Wanted: the pinion on the 400 W motor that rolls a welding robot's forearm.

Everything is measured from the motor's flange face. The shaft is 14 mm in diameter, with a shoulder at 4 mm and its end at 22 mm. It has a key 5 mm wide that stands 2 mm out, and an M5 thread in the end. The pinion drives a wheel of 112 teeth, module 0.8, whose face runs from 35 to 47 mm and whose axis is 51.6 mm away. A cover closes the room at 50 mm; opposite the shaft it has a relief 11 mm wide, down to 54.5 mm.

The ratio needs 17 teeth. Peak torque is 2 N·m, reversing, at up to 4,130 rpm in oil. 1,000 a year.

Seventeen teeth of module 0.8 have a root diameter of 11.6 mm, less than the 14 mm shaft. The teeth can't go over the shaft, so they stand beyond its end on a stub.

A 24 mm hub, from 4 to 27 mm, takes shaft and key and leaves 2.7 mm of steel over the keyway. The teeth run from 35 to 48 mm, wider than the wheel. Between them an 11 mm neck, 8 mm long, lets a gear shaper's cutter run out. A hob can't cut these teeth: even one of 25 mm needs some 11 mm beside the hub, and would cut into it.

An M5 × 35 screw through the teeth pulls the pinion home. Its head ends at 53 mm, inside the cover's relief. The 5.5 mm hole leaves 2.75 mm of wall in the neck. There the tooth force, about 315 N at a lever of 14 mm, bends with some 36 MPa.

16MnCr5 is cut on the gear shaper and case hardened for the teeth. The bore is ground afterwards, so that the stub runs true.

The part in CadQuery (millimetres):

```python
"""J4 pinion."""

import math
import cadquery as cq

CLEARANCE = {3: 3.4, 4: 4.5, 5: 5.5, 6: 6.6, 8: 9, 10: 11, 12: 13.5, 16: 18}  # ISO 4762 screws
KEY_RISE = {2: 0.8, 4: 1.5, 5: 2, 6: 2.5}  # DIN 6885: how far a key of this width stands out of its shaft
KEY_PLAY, CHIP_ROOM = 0.3, 2.5  # a blind bore goes on beyond its keyway


def polar(radius, angle):
    return (radius * math.cos(math.radians(angle)), radius * math.sin(math.radians(angle)))


class Gear:
    """Involute spur teeth of 20 degrees between two levels, thinned by a share of the module; one tooth points along x."""

    def __init__(self, module, teeth, start, end, thinning=0.02):
        self.module, self.teeth, self.start, self.end = module, teeth, start, end
        self.radius = module * teeth / 2
        self.tip = module * (teeth + 2)
        self.backlash = thinning * module
        self.base = self.radius * math.cos(math.radians(20))

    def flank(self, r, side, tooth):
        pressure, roll = math.acos(self.base / self.radius), math.acos(min(self.base / r, 1))
        half = math.pi / 2 / self.teeth - self.backlash / 2 / self.radius - math.tan(roll) + roll + math.tan(pressure) - pressure
        return polar(r, tooth * 360 / self.teeth + side * math.degrees(half))

    def gaps(self):
        """All that lies round the teeth."""
        flank, root, top = self.flank, self.radius - 1.25 * self.module, self.radius + 1.1 * self.module
        foot = max(root, self.base)
        sketch = cq.Workplane("XY", origin=(0, 0, self.start)).circle(top + self.module)
        sketch = sketch.moveTo(*flank(root, -1, 0))
        for k in range(self.teeth):
            if k:
                sketch = sketch.lineTo(*flank(root, -1, k))
            if foot > root:
                sketch = sketch.lineTo(*flank(foot, -1, k))
            sketch = (
                sketch.threePointArc(flank(self.radius, -1, k), flank(top, -1, k))
                .lineTo(*flank(top, 1, k))
                .threePointArc(flank(self.radius, 1, k), flank(foot, 1, k))
            )
            if foot > root:
                sketch = sketch.lineTo(*flank(root, 1, k))
        return sketch.close().extrude(self.end - self.start)


def keyway_top(bore, width):
    return bore / 2 + KEY_RISE[width] + KEY_PLAY


# motor shaft
shaft, shoulder, shaft_end, key, end_screw = 14, 4, 22, 5, 5

gear = Gear(0.8, 17, 35, 48)
neck = (27, 11, gear.start)  # run-out for the gear shaper's cutter

hub = 24 / 2
edge = 0.3
bore = shaft / 2
bore_end = shaft_end + 2

# turned blank with its blind shaft bore
pinion = (
    cq.Workplane("XZ")
    .polyline([
        (hub - edge, shoulder),
        (hub, shoulder + edge),
        (hub, neck[0] - edge),
        (hub - edge, neck[0]),
        (gear.tip / 2, neck[0]),
        (gear.tip / 2, gear.end - edge),
        (gear.tip / 2 - edge, gear.end),
        (0, gear.end),
        (0, bore_end),
        (bore, bore_end),
        (bore, shoulder + edge),
        (bore + edge, shoulder),
    ])
    .close()
    .revolve(360, (0, 0, 0), (0, 1, 0))
)

# screw hole and teeth
pinion = pinion.faces(">Z").workplane(origin=(0, 0, gear.end)).hole(CLEARANCE[end_screw])
pinion = pinion.cut(gear.gaps())

# keyway
keyway = cq.Workplane("XY", origin=(0, 0, shoulder)).box(
    keyway_top(shaft, key), key, bore_end - CHIP_ROOM - shoulder, centered=(False, True, False)
)
pinion = pinion.cut(keyway)

# neck
groove = cq.Workplane("XY", origin=(0, 0, neck[0])).circle(gear.tip).circle(neck[1] / 2).extrude(neck[2] - neck[0])
result = pinion.cut(groove)
```
